Inside each folding arm of a spraying drone run a flat cable, 10 x 5.5 mm, and a 6 mm hose. When the arm folds, they are drawn up to 42 mm, which a coil in the arm gives. Nothing may pull on the connections beyond the arm's two ends.

We need a piece that grips both lines at each end and closes the bore, which is 32 mm in every case; at the frame end the seat for it is only 5 mm deep. The lines are already in place and carry plugs or fittings too big to thread through, so it has to go on from the side. It sees spray liquid and up to 40 °C. Four arms, two ends, 400 craft: 3,200 a year.

Gripping, sealing and fitting from the side all point to soft rubber. EPDM stands water and most spray mixes, and a 5 mm sheet fills the shallow seat exactly. One stroke of a steel-rule die cuts the outline, openings and slits together.

The disc is 33 mm across, 1 mm over the bore, so that pushing it in closes it round both lines. The openings are 0.5 mm under the lines: a 9.5 x 5 mm slot and a 5.5 mm hole. They lie 6.5 mm either side of the centre, with 7.75 mm of rubber between them.

The grip needs both. Die-cut rubber this thick varies by about 0.4 mm either way, so a disc meant to be 32.4 mm can go in with no squeeze at all, and cable and hose can slip through openings of their own sizes. At 33 mm the smallest disc is still 0.6 mm over the bore, and the widest openings are still 0.1 mm under the lines.

A slit runs from each opening straight out to the rim. The program draws it 0.3 mm wide, but in the die it is a single blade, which takes out no rubber. The bung is opened there, slipped over cable and hose, and pressed home. Once it is in, the bore holds the slits shut.

The part in build123d (millimetres):

```python
"""Stub bung. One grips cable and hose at each end of the arm, so that folding pulls on nothing else. It is slit, and goes onto them from the side."""

from build123d import *

TUBE_D, TUBE_WALL = 35, 1.5
TUBE_BORE = TUBE_D - 2 * TUBE_WALL
BUNG_T, BUNG_D, BUNG_OFF, BUNG_SLIT, CABLE_D, CABLE_WIDE, HOSE_D = 5, TUBE_BORE + 1, 6.5, 0.3, 5.5, 10, 6
BUNG_GRIP = 0.5  # the openings are this much under the lines, more than die-cut rubber varies

with BuildPart() as bung:
    with BuildSketch():
        Circle(BUNG_D / 2)
        with Locations((BUNG_OFF, 0)):
            SlotOverall(CABLE_WIDE - BUNG_GRIP, CABLE_D - BUNG_GRIP, rotation=90, mode=Mode.SUBTRACT)
        with Locations((-BUNG_OFF, 0)):
            Circle((HOSE_D - BUNG_GRIP) / 2, mode=Mode.SUBTRACT)
        with PolarLocations(BUNG_OFF + BUNG_D / 4, 2):
            Rectangle(BUNG_D / 2, BUNG_SLIT, mode=Mode.SUBTRACT)
    extrude(amount=BUNG_T)

result = bung.part
```
